A level lead screw moves this block sideways, and a leaning pair of links under it pushes a robot's wheels down. From a point on the screw's axis, with x outboard, y up and z away from the wall, it holds a bronze nut of 20 mm diameter and 20 mm length, whose flange, 23 mm across and 3 mm thick, lies against the block's inboard face at x = −10 mm and takes the links' inboard push. A guide carriage lies on top at y = 19 mm, centred at x = −26 mm, with M3 threads 20 × 20 mm apart. The links' upper pin is at x = −12, y = −22 mm, in a bush of 10 mm outside diameter and 6 mm length from z = −5 to 1 mm; the links beside it have eyes of 8 mm radius. With the wheels down, the block must stop against a bearing block at x = 12.9 mm, and the links, 15° from upright, push up and inboard with 454 N vertically. The yearly need is 1,600.

Nut, carriage and link pin all lie in one side view, so that view becomes an extruded section in 6061, sawn into 26 mm slices. Only the tongue for the pin needs milling, down to 6 mm, and the bores are reamed.

The position of the pin suits the load. From x = −12, y = −22 mm a force leaning 15° inboard reaches the rail's height, about 49 mm higher, at x = −25 mm, almost at the carriage's centre. What remains is the sideways 454 × tan 15° = 122 N, held by the nut some 27 mm below the rail: 3.3 N m. The bush's middle also lies 2 mm nearer the wall than the carriage's, which adds a roll of 454 × 2 mm = 0.9 N m.

The body leaves at least 3 mm around the nut's bore and ends at y = −13 mm, 1 mm above the link eyes. A 5 mm thick arm reaches inboard under the carriage. The outboard face at 12.9 mm is the stop. An M5 hole from above takes a set screw for the nut.

The model, in FreeCAD:

```python
"""Right nut block."""

import FreeCAD as App
import Part
from FreeCAD import Vector
from math import radians, sin

BLOCK_SCREWS = (20, 20)
CARRIER_T = 6
LINK = 50
LINK_DOWN = 15
BUSH_D = 10
PIN_U = 110
NUT_DROP = 22
NUT_REACH = 12
SCREW_W = 5
NUT_HALF, NUT_LENGTH, NUT_D, NUT_GUIDE, NUT_TOP = 13, 20, 20, 26, 19
JOURNAL_U = 122
NUT_FACE = round(JOURNAL_U - PIN_U - NUT_REACH + LINK * sin(radians(LINK_DOWN)), 1)  # with the wheels down, it meets the bearing block
UP = Vector(0, 0, 1)
WEST = Vector(-1, 0, 0)
SOUTH = Vector(0, -1, 0)
CLEAR = {3: 3.4, 4: 4.5, 5: 5.5, 6: 6.6, 8: 8.5, 12: 13}


def slab(corners, z0, z1):
    """A slab through corners (x, y), or (x, y, radius) where they are round."""
    points = [Vector(corner[0], corner[1], z0) for corner in corners]
    solid = Part.Face(Part.makePolygon(points + points[:1])).extrude(Vector(0, 0, z1 - z0))
    for x, y, radius in (corner for corner in corners if len(corner) == 3):
        middle = Vector(x, y, (z0 + z1) / 2)
        edges = [e for e in solid.Edges if e.CenterOfMass.distanceToPoint(middle) < 0.001]
        solid = solid.makeFillet(radius, edges)
    return solid


def block(x0, x1, y0, y1, z0, z1):
    return Part.makeBox(x1 - x0, y1 - y0, z1 - z0, Vector(x0, y0, z0))


def rods(d, length, points, way=UP):
    return [Part.makeCylinder(d / 2, length, Vector(*point), way) for point in points]


def centred(size, at=(0, 0)):
    return [(at[0] + i * size[0] / 2, at[1] + j * size[1] / 2) for i, j in ((-1, -1), (1, -1), (1, 1), (-1, 1))]


NUT_TAIL, TONGUE_TIP, TONGUE_FOOT = -NUT_GUIDE - 13, -NUT_REACH - 9, -NUT_DROP - 9
NUT_SECTION = [(TONGUE_TIP, TONGUE_FOOT, 8), (-2, TONGUE_FOOT, 6), (NUT_FACE, -NUT_HALF), (NUT_FACE, NUT_TOP), (NUT_TAIL, NUT_TOP), (NUT_TAIL, NUT_TOP - 5), (-NUT_LENGTH / 2, NUT_TOP - 5, 2),
               (-NUT_LENGTH / 2, -NUT_HALF), (TONGUE_TIP, -NUT_HALF, 8)]


def make_right_nut_block():
    nut = slab(NUT_SECTION, -NUT_HALF, NUT_HALF)
    for beside_tongue in ((-NUT_HALF, -SCREW_W), (CARRIER_T - SCREW_W, NUT_HALF)):
        nut = nut.cut(block(NUT_TAIL, NUT_LENGTH, -2 * NUT_DROP, -NUT_HALF, *beside_tongue))
    holes = rods(NUT_D, NUT_FACE + NUT_LENGTH / 2, [(NUT_FACE, 0, 0)], WEST)
    holes += rods(5, NUT_TOP, [(0, NUT_TOP, 0)], SOUTH)
    holes += rods(BUSH_D, CARRIER_T, [(-NUT_REACH, -NUT_DROP, -SCREW_W)])
    holes += rods(CLEAR[3], 5, [(u, NUT_TOP, w) for u, w in centred(BLOCK_SCREWS, (-NUT_GUIDE, 0))], SOUTH)
    for hole in holes:
        nut = nut.cut(hole)
    return nut.removeSplitter()


result = make_right_nut_block()
Part.show(result)
```
